- Two wheel units of a capping head slide towards each other on a pair of these rods, up to 40 times a minute.
- Datum: middle of the rod. End plates stand square to it, inner faces at ±115 mm. Each can have a seat up to 3 mm deep.
- At each rod end the plate leaves only 4 mm of metal under the head of an M6 screw.
- Units: each runs on plain bushes, bought to suit, over a 72 mm length.
- Load: when the wheels press on a cap, each unit tips with up to 30 N m per rod.
- The joint must not work loose under the steady knocking.
- Dry or lightly oiled, in a room at 5 to 40 °C.
- 400 a year.

Tipping governs the diameter. If the whole 30 N m bends the rod at one place, 16 mm gives 30,000 / 402 mm³ = 75 MPa, which hardened shaft steel carries with ease. Chromed shafting is ground and hard enough for the bushes to run on as bought.

The rod is 236 mm long: 230 mm between the plates and 3 mm in a seat at each end. The seats take the side load, so the end screws only clamp.

Those screws are the weak point. With 4 mm under the head, an M6 hardly stretches, and a little settling would slacken it. So each end is first bored out to 6.6 mm for 5 mm, and the thread begins below that. The screw now stretches over 9 mm, 1.5 diameters. That helps, but it is short of the 3 diameters or more that hold by stretch alone, so the screws also get thread-locker, on threads free of oil. The thread ends 18 mm deep.

The ends have 0.5 mm chamfers to enter the seats. Facing, boring and tapping are done on the lathe. The bores and threads lie in the core below the hard skin; facing and chamfering cut the skin itself, and need a CBN tool or grinding.

The part in CadQuery (millimetres):

```python
"""Slide rod. Its threads start below a relief, so that the screws stretch over 1.5 diameters and, with thread-locker, stay tight.
The origin is at one end of the rod, which runs along +z; the brief's datum, the middle, is at z = 118."""

import cadquery as cq

PITCH = {3: 0.5, 4: 0.7, 5: 0.8, 6: 1, 8: 1.25, 12: 1.75, 14: 2, 16: 1.5}
CORE = {3: 2.5, 4: 3.3, 5: 4.2, 6: 5, 8: 6.8, 12: 10.2, 14: 12, 16: 14.5}
CLEAR = {3: 3.4, 4: 4.5, 5: 5.5, 6: 6.6, 8: 9}
ROD_CHAMFER = 0.5
ROD_SEAT = 3
END_Y = 115
SLIDE_D = 16
SLIDE_ROD_THREAD = (6, 18)
SLIDE_ROD_RELIEF = (CLEAR[6], 5)


def drill(body, end, d, depth):
    return body.faces(end).workplane().hole(d, depth)


def tap(body, end, m, depth):
    """A blind thread, its core hole three pitches deeper."""
    body = drill(body, end, m, depth)
    return drill(body, end, CORE[m], depth + 3 * PITCH[m])


def rod(d, length, lead=0):
    """A rod, its ends chamfered by lead."""
    body = cq.Workplane("XY").circle(d / 2).extrude(length)
    if lead:
        body = body.faces("<Z or >Z").edges().chamfer(lead)
    return body


def tapped_rod(d, length, low, high, lead=0):
    """A rod with a (size, depth) thread in each end."""
    body = rod(d, length, lead)
    body = tap(body, "<Z", *low)
    return tap(body, ">Z", *high)


length = 2 * (END_Y + ROD_SEAT)
result = tapped_rod(SLIDE_D, length, SLIDE_ROD_THREAD, SLIDE_ROD_THREAD, ROD_CHAMFER)
for end in ("<Z", ">Z"):
    result = drill(result, end, *SLIDE_ROD_RELIEF)
```
